A compressor's pressure regulator hangs from its cylinder head on this one fitting, which also carries the air across.

Measure from the head's port face. The regulator's port face is 17 mm in front of it, on the same axis. The head has a 1/8 taper-sealing port and the regulator a 1/4 one, both to ISO 7-1. When tight, the threads should enter 5.5 mm and 7.5 mm. Sealant goes on both, and a spanner must reach the fitting between the two faces.

The hardest load is a 50 N tug on the hose, across the axis, 75 mm in front of the head. The air is at 4 bar, warm and damp, about 19 L/min measured free. One per machine, 50,000 machines a year.

The tug bends the smaller thread most: 50 N x 75 mm = 3.75 N·m at the head's face. With a 6.5 mm bore, the 1/8 thread's root has a section modulus of about 41 mm³, so it sees about 90 MPa. Drawn C360 brass bar yields at 170 MPa or more. It also turns freely and stands damp air, and nickel plating finishes it.

The piece is turned from 14 mm hexagon bar. That is just larger than the 1/4 thread where it runs out, at 13.4 mm, so a spanner still has full flats.

Between the ports the hexagon is 12 mm long. This leaves 2.5 mm free at each end, so the taper threads wedge tight before a shoulder can touch a port. The nipple is 30 mm long overall.

CAD program (FreeCAD, mm):

```python
"""Inlet nipple. z = 0 is the hexagon's end at the regulator; z points to the head, whose port face is at z = 14.5."""

import FreeCAD as App
import Part
from FreeCAD import Vector
from math import cos, radians, sin, tan

G18, G14 = (9.73, 0.907), (13.16, 1.337)  # pipe threads 1/8 and 1/4: major diameter, pitch; the ports are ISO 7-1 Rp
R18_IN, R14_IN, PIPE_TAPER, WRENCHED, STAND_OFF = 5.5, 7.5, 1 / 16, 1.5, 2.5  # ISO 7-1 R1/8 and R1/4 ends wedge in the ports, wrenched 1.5 past hand-tight
CYL_Y = 42
HEAD_HALF = 40.5
REG_Y = -36
PAD_Y = 20.5
NIPPLE_AF = 14
NIPPLE_BORE = 6.5
INLET_HEX = CYL_Y - HEAD_HALF - REG_Y - PAD_Y - 2 * STAND_OFF


def slope(angle):
    return tan(radians(angle))


def taper_end(thread, depth):
    """(radius, distance from the shoulder) of an R thread, from its chamfered tip to the shoulder."""
    length, end, root = depth + STAND_OFF, 0.7 * thread[1], thread[0] / 2 + (STAND_OFF + WRENCHED) * PIPE_TAPER / 2
    crest = root - (length - end) * PIPE_TAPER / 2
    return [(crest - end, length), (crest, length - end), (root, 0)]


def nipple_ends(hexagon, end):
    """Each from its tip to the hexagon's corner: R1/4 below z = 0, the other end above the hexagon."""
    corner, flat = NIPPLE_AF * 0.6, NIPPLE_AF / 2 - 0.05
    shoulder = [(flat, 0), (corner, (flat - corner) * slope(30))]
    return [(r, -z) for r, z in taper_end(G14, R14_IN) + shoulder], [(r, hexagon + z) for r, z in end + shoulder]


hexagon = INLET_HEX
end = taper_end(G18, R18_IN)

lower, upper = nipple_ends(hexagon, end)
radius = NIPPLE_AF / cos(radians(30)) / 2
corners = [Vector(radius * cos(radians(a)), radius * sin(radians(a)), -40) for a in range(0, 360, 60)]
prism = Part.Face(Part.makePolygon(corners + corners[:1])).extrude(Vector(0, 0, 80))

profile = [(NIPPLE_BORE / 2, lower[0][1]), *lower, *upper[::-1], (NIPPLE_BORE / 2, upper[0][1])]
points = [Vector(r, 0, z) for r, z in profile]
turned = Part.Face(Part.makePolygon(points + points[:1])).revolve(Vector(0, 0, 0), Vector(0, 0, 1), 360)

result = turned.common(prism)
Part.show(result)
```
